In a miniature planetary screw, five rollers carry 150 N between screw and nut, 30 N each; this is the one whose middle lies level with the nut's. The screw has a pitch diameter of 2 mm, a pitch of 0.7 and 90° flanks, and its groove passes the roller's middle. The nut has ring grooves of 4.5 pitch diameter, centred 1.75 and 2.45 either side of the middle. Between the two pairs its bore is opened to 5.4 diameter, over a length of 3.4. The roller's axis is 1.75 from the screw's. Carrier rings 0.5 thick start 2.85 from the middle at each end, with 0.6 holes that open to the centre through 0.47 throats. The roller must snap in there and stay. No gear teeth can be cut this small. Each product holds one of this kind, so 1,000 are needed a year.

The roller touches two different partners, so it is stepped. The middle has a pitch diameter of 1.5 and three ring ridges, 0.7 apart, that roll on the screw; each end has a pitch diameter of 1.0 and two ridges for the nut. Plain rings need no timing teeth. The roller may then creep a little along the thread, which the actuator must allow for.

Each middle ridge carries 10 N. On straight flanks an error of angle would put that on an edge, so the flanks fall away by 0.005 at the crest and bear on the pitch line. Bearing steel is turned, hardened and ground for this contact.

The pins are 0.5 across and end 3.5 from the middle. They exceed the throat by 0.03, so they snap through it, then turn freely in the 0.6 hole. Both ends are alike, so this roller fits either way round.

The part in CadQuery (millimetres):

```python
"""Roller A."""

import cadquery as cq

EDGE_BREAK = 0.1
PITCH, ADDENDUM, DEDENDUM = 0.7, 0.1, 0.14  # 90 degree flanks
CROWN = 0.005  # the rollers' flanks fall away so far at the crest (R 2.8), and bear on the pitch line: 2900 MPa at peak
ROLLER_R = 0.75
ROLLER_END_R = 0.5
ROLLERS = 5
ROLLER_STEP = PITCH / ROLLERS  # each roller's middle ridges lie so much further on than its neighbour's
END_RIDGES, ROLLER_HALF = (2.5 * PITCH, 3.5 * PITCH), 4 * PITCH
ROOT_FLAT = PITCH / 2 - 2 * DEDENDUM
ROLLER_PIN_D, ROLLER_PIN_L = 0.5, 0.7
PIN_MARK = 0.25  # the front pin is so much longer for each step, which tells a roller's kind and its way round


def roller_neck(offset):
    """Radius of the flat between a roller's last middle ridge and its first end ridge, then its start and end if the flanks were straight.

    Only the radius is used; the crowned flanks leave the flat a little longer."""
    start, end = offset + PITCH + PITCH / 4, END_RIDGES[0] - PITCH / 4
    r = max(ROLLER_END_R - DEDENDUM, (ROLLER_R + ROLLER_END_R + start - end + ROOT_FLAT) / 2)
    return r, start + ROLLER_R - r, end - ROLLER_END_R + r


def crowned_flank(pitch_r, z, foot_r, side):
    """Foot, pitch point and crest of one flank of the ridge at z."""
    return [(pitch_r + h, z + side * (PITCH / 4 - h - CROWN * (h / ADDENDUM) ** 2)) for h in (foot_r - pitch_r, 0, ADDENDUM)]


def roller_flanks(step):
    """In rising z. Three ridges in the middle meet the screw; two at each thinner end meet the nut."""
    offset, pin, end_root, root = step * ROLLER_STEP, ROLLER_PIN_D / 2, ROLLER_END_R - DEDENDUM, ROLLER_R - DEDENDUM
    ridges = [*[(ROLLER_END_R, -z) for z in reversed(END_RIDGES)], *[(ROLLER_R, offset + k * PITCH) for k in (-1, 0, 1)],
              *[(ROLLER_END_R, z) for z in END_RIDGES]]
    feet = [pin, end_root, roller_neck(-offset)[0], root, root, roller_neck(offset)[0], end_root, pin]
    return [flank for (r, z), behind, ahead in zip(ridges, feet, feet[1:])
            for flank in (crowned_flank(r, z, behind, -1), crowned_flank(r, z, ahead, 1)[::-1])]


def roller_tips(step):
    return -ROLLER_HALF - ROLLER_PIN_L, ROLLER_HALF + ROLLER_PIN_L + step * PIN_MARK


step = 0

flanks, (rear, front), pin = roller_flanks(step), roller_tips(step), ROLLER_PIN_D / 2
profile = (
    cq.Workplane("XZ")
    .moveTo(0, rear)
    .lineTo(pin - EDGE_BREAK, rear)
    .lineTo(pin, rear + EDGE_BREAK)
)
for foot, middle, end in flanks:
    profile = profile.lineTo(*foot).threePointArc(middle, end)

result = (
    profile
    .lineTo(pin, front - EDGE_BREAK)
    .lineTo(pin - EDGE_BREAK, front)
    .lineTo(0, front)
    .close()
    .revolve(360, (0, 0, 0), (0, 1, 0))
)
```
